If a three-wheeled tow tractor leans in a bend, this foot under its bumper must touch the floor and catch it before 4°. It hangs from the flat underside of a 15 mm steel shelf, 80 mm above the floor, which has an M12 thread on the foot's axis. The line about which the truck tips passes 310 mm from that axis. In normal running the foot must clear the floor by at least 15 mm, because the truck crosses door sills. When it lands it may carry half the weight of truck and driver, 5.7 kN, and drag sideways on concrete. Worn ones are changed from below with a key; 300 are needed a year.

The foot has to slide and wear, so it is solid S355, turned from bar and blackened. Paint would be gone at the first touch.

It is 60 mm high, which leaves 20 mm to the floor: more than the sills need. The flat sole is 54 mm across, so its edge lies 337 mm from the tipping line and touches at 20 / 337, or 3.4°. An 8 mm chamfer round the sole helps it ride over joints in the floor.

Dragging at a friction of 0.4 gives 2.3 kN at the sole, or 137 N m at the shelf. The 70 mm body spreads this, and the M12 bolt sees about 137 / 0.035 = 3.9 kN, far below its preload.

The bolt's head sits in a 20 mm bore, 45 mm deep, well above the sole, so wear can't reach it. The remaining 15 mm of steel takes the clamping.

The model, in build123d:

```python
"""Skid. z runs up from its sole, which hangs 20 mm above the floor; its top meets the shelf."""

from build123d import *

PLATE = 15
CLEAR = {3: 3.4, 4: 4.5, 5: 5.5, 6: 6.6, 8: 9, 10: 11, 12: 13.5, 16: 17.5}
LOW_SHELF_Z = 80
SKID_Z = 20


def outline(points, r=0, plane=Plane.XY):
    """A sketch of straight lines, its corners rounded by r."""
    with BuildSketch(plane) as sketch:
        Polygon(*points, align=None)
        if r:
            fillet(sketch.vertices(), r)
    return sketch.sketch


def turned(*points):
    """Revolves a half section (radius, z) about z in the part in hand."""
    revolve(outline(points, plane=Plane.XZ), axis=Axis.Z)


high = LOW_SHELF_Z - SKID_Z
with BuildPart() as skid:
    turned((CLEAR[12] / 2, high), (CLEAR[12] / 2, high - PLATE), (10, high - PLATE), (10, 0), (27, 0), (35, 8), (35, high))

result = skid.part
```
